- Job: one of four rails in the forked nose of a track beam. They guide the blocks that hold the front idler as it slides to tension the chain.
- Datum: the nose's tip. The idler's axis lies 63 mm behind it.
- Each block is 63.5 mm high and 260 mm long, reaching 45 mm ahead of the axis. It slides back up to 130 mm, and enters from the front at assembly.
- The side plate is 9.53 mm thick and 218 mm high, with a butt weld 320 mm behind the tip. At the tip it is only 96 mm high.
- The idler's hub and seals reach 79 mm from the centre plane. The plate's inner face is at 127.5 mm.
- Side load: 5 kN at the idler's axis, taken by one plate.
- Mud and grit. Welded structure, so play must be generous.
- 480 a year.

The rail guides the block and also stiffens a thin plate. At the butt weld, 5 kN has a lever of about 260 mm. The bare plate's modulus is 218 x 9.53² / 6 = 3,300 mm³, which gives 394 MPa, over the yield of S355. Two bars welded on edge raise it to about 22,500 mm³ and bring the stress to 58 MPa.

Stock flat bar, 44.45 x 15.875 mm, does this with no machining. It stands out to 83 mm from the centre, clear of the hub. Its 750 mm length carries it back past the butt weld and well into the beam.

The front end is sawn at 30°, so the running face is the shorter one and leads the block in. The rails are set for 1.5 mm of play above and below the block, which a welded fork can hold. S355 welds to the plate without special care.

The part in build123d (millimetres):

```python
"""Idler guide. The slide block runs on its top; the bevel leads the block in. It runs back over the nose's butt weld, which is ground flush under it, and carries the idler's side load into the beam.
The origin is the middle of the bar: y runs forward, and the nose's tip lies at y = 385. Drawn as a lower rail; the two upper ones are turned over."""

import math
from build123d import *

GUIDE_W = 44.45
GUIDE_T = 15.875
GUIDE_L = 750
GUIDE_MITRE = 30

half, top, bevel = GUIDE_L / 2, GUIDE_T / 2, GUIDE_T / 2 * math.tan(math.radians(GUIDE_MITRE))
with BuildPart() as bar:
    with BuildSketch(Plane.YZ):
        Polygon((-half, -top), (half + bevel, -top), (half - bevel, top), (-half, top), align=None)
    extrude(amount=GUIDE_W / 2, both=True)

result = bar.part
```
